- One of two links from which a crane's net drum frame hangs and swings.
- Datum: the swing pin's axis.
- Above: a 55 mm cross tube, its underside 317.5 mm up, between side plates 244 mm apart. The link is welded to it.
- A 40 mm steadying bar, parallel to the tube and 265 mm up, lies against one face and is welded on.
- At the pin: a spherical bearing with an outer ring 55 mm in diameter and 20 mm wide.
- Frame: two lugs 40 mm apart, on a flat-topped bar 100 mm wide whose top is 55 mm below the pin.
- The frame swings 40° each way; the link must stop it there.
- Load: 30 kN down, with 3.2 kN along the swing.
- 40 a year, indoors.

Hanging, steadying and stopping all happen in one plane, so one flat plate does all three. It is 20 mm thick, like the bearing's outer ring, and has 10 mm free on each side between the lugs.

At the top it is 230 mm wide, nearly the full gap, for a long weld. There, 3.2 kN on 317 mm bends it to only 6 MPa. It narrows toward the eye and ends in a 50 mm radius. That leaves 22.5 mm under the bore: two shear planes of 450 mm² at 33 MPa under 30 kN.

Each side has a short straight heel beside the eye. At 40° of swing it lies flat on the frame's bar, from 22 to 40 mm off the pin's centre line, so the stop is a face and not a corner.

S355 plate is laser-cut; the eye is then opened and ground to 54.96 mm, a press fit for the bearing.

CAD program (CadQuery, mm):

```python
"""Hanger plate. About the swing pin. Its two heels lie flat on the frame's top bar at the ends of the swing."""

import math
import cadquery as cq

STAY_Z = 1385
PIN_Z = 1040
SWING = 40
HANGER_T, HANGER_TOP_W, HANGER_R, HANGER_HEEL, HANGER_TUBE = 20, 230, 50, (22, 40), (55, 31)
HANGER_BUSH = 55
HANGER_SEAT = HANGER_BUSH - 0.04  # N7
FRAME_TOP = 985


def polar(r, angle):
    return r * math.cos(math.radians(angle)), r * math.sin(math.radians(angle))


drop, top = PIN_Z - FRAME_TOP, STAY_Z - HANGER_TUBE[0] / 2 - PIN_Z
heel = [polar(math.hypot(drop, s), SWING + math.degrees(math.atan2(s, drop)) - 90) for s in HANGER_HEEL]
root = polar(HANGER_R, SWING + 10 - 90)
half = [root, *heel, (HANGER_TOP_W / 2, top - 30), (HANGER_TOP_W / 2, top)]
hanger = (
    cq.Workplane("XY")
    .polyline([*half, *[(-x, y) for x, y in half[::-1]]])
    .threePointArc((0, -HANGER_R), root)
    .close()
    .moveTo(0, 0)
    .circle(HANGER_SEAT / 2)
    .extrude(HANGER_T)
)

result = hanger
```
